Five of these carry the tool or next axis of a dry, indoor gantry, 1,500 a year; four also hold a ball nut. From the guide block's top face, 40 mm wide with four M3 threads 15 mm apart along the rail, 28 mm across, the 15 mm screw's axis lies 17 mm up; the nut has a body 28 mm across and 47 mm long, a 48 mm flange with flats 20 mm above and below the axis, and six 5.5 mm holes on a 38 mm circle, at 45, 90 and 135° either side of the top, and must follow the screw until tightened. Loads bolt on top with four M4 screws on a 30 mm square, as low as the flange allows, and bring 188 N and 22 N m, while a stalled motor thrusts with 680 N; room is 56 mm along, 48.5 mm across.

A bored housing and threads on several sides, at 1,500 a year, suit milling from 6061-T6, then anodising.

The flange's upper flat lies 17 + 20 = 37 mm above the block, so the top face does too.

The 28.4 mm bore gives the nut 0.2 mm all round to follow the screw. It is 48 mm deep; a 6 mm end wall with an 18 mm passage makes the length 54 mm.

The block's threads lie under the nut. Wells of 6 mm reach them from the top, through the sides of the bore, so these screws go in before the nut. A 5 mm floor keeps their heads just below it. Underneath, a channel 40.1 mm wide and 1 mm deep gives the block an edge to align against.

The M4 threads stand beside the bore, where they can be 10 mm deep; above it are only 5.8 mm. Both flanks have further M4 and M3 threads.

The model, in FreeCAD:

```python
"""Carriage."""

import math
import FreeCAD as App
import Part
from FreeCAD import Vector


def grid(along, across):
    """The four corners of a hole pattern."""
    return [(i * along / 2, j * across / 2) for i, j in ((-1, -1), (1, -1), (1, 1), (-1, 1))]


EDGE, LEAD_IN = 0.5, 0.3  # chamfers round the top and underside, and at the mouth of the nut's bore
CLEAR = {3: 3.4, 4: 4.5, 5: 5.5}  # ISO 273 clearance holes
WIDTH = 40
BED = 14
AXIS = 45  # height of the ball screw; like BED, the rail's seat, it counts from the underside of the beam that carries the rail
BLOCK_H = 14
BLOCK_HOLES = grid(15, 28)
NUT_D = 28
NUT_L = 47
NUT_HOLES = [(19 * math.cos(math.radians(a)), 19 * math.sin(math.radians(a))) for a in (45, 90, 135, 225, 270, 315)]
CARRIAGE_L, CARRIAGE_W, CARRIAGE_H = 54, 48, 37
CARRIAGE_Z = BED + BLOCK_H
NUT_SEAT, PASSAGE_D, NUT_THREAD = NUT_L + 1, 18, 7.3
NUT_BORE = NUT_D + 0.4  # the nut finds the screw's line before its flange is tightened
DATUM_W, DATUM_H = WIDTH + 0.1, 1  # the block lies against one edge of this channel
WELL_D, WELL_FLOOR = 6, 5  # the block's screws lie under the nut
TABLE_HOLES, TABLE_THREAD = grid(30, 30), 10
FLANK_HOLES = [(grid(38, 20), 4, 6), ([(-5, 0), (5, 0)], 3, 4.5)]  # places, thread, depth
NUT_FACE = Vector(-CARRIAGE_L / 2, 0, AXIS - CARRIAGE_Z)
# centre of each flank, and the direction into the carriage
FLANKS = [(Vector(0, s * CARRIAGE_W / 2, CARRIAGE_H / 2), Vector(0, -s, 0)) for s in (-1, 1)]

INWARD = Vector(1, 0, 0)
DOWN = Vector(0, 0, -1)

carriage = Part.makeBox(CARRIAGE_L, CARRIAGE_W, CARRIAGE_H + DATUM_H,
                        Vector(-CARRIAGE_L / 2, -CARRIAGE_W / 2, -DATUM_H))
carriage = carriage.makeChamfer(EDGE, [e for e in carriage.Edges if e.BoundBox.ZLength < 1])
carriage = carriage.cut(Part.makeBox(CARRIAGE_L, DATUM_W, DATUM_H,
                                     Vector(-CARRIAGE_L / 2, -DATUM_W / 2, -DATUM_H)))

# housing of a DIN 69051 nut, size 16
holes = [
    Part.makeCylinder(NUT_BORE / 2, NUT_SEAT, NUT_FACE, INWARD),
    Part.makeCone(NUT_BORE / 2 + LEAD_IN, NUT_BORE / 2, LEAD_IN, NUT_FACE, INWARD),
    Part.makeCylinder(PASSAGE_D / 2, CARRIAGE_L, NUT_FACE, INWARD),
]
for z, y in NUT_HOLES:
    holes.append(Part.makeCylinder(5 / 2, NUT_THREAD, NUT_FACE + Vector(0, y, z), INWARD))

for x, y in BLOCK_HOLES:
    top = Vector(x, y, CARRIAGE_H)
    holes.append(Part.makeCylinder(CLEAR[3] / 2, CARRIAGE_H + DATUM_H, top, DOWN))
    holes.append(Part.makeCylinder(WELL_D / 2, CARRIAGE_H - WELL_FLOOR, top, DOWN))
for x, y in TABLE_HOLES:
    holes.append(Part.makeCylinder(4 / 2, TABLE_THREAD, Vector(x, y, CARRIAGE_H), DOWN))

for places, d, depth in FLANK_HOLES:
    for centre, inward in FLANKS:
        for x, z in places:
            holes.append(Part.makeCylinder(d / 2, depth, centre + Vector(x, 0, z), inward))

for hole in holes:
    carriage = carriage.cut(hole)

result = carriage.removeSplitter()
Part.show(result)
```
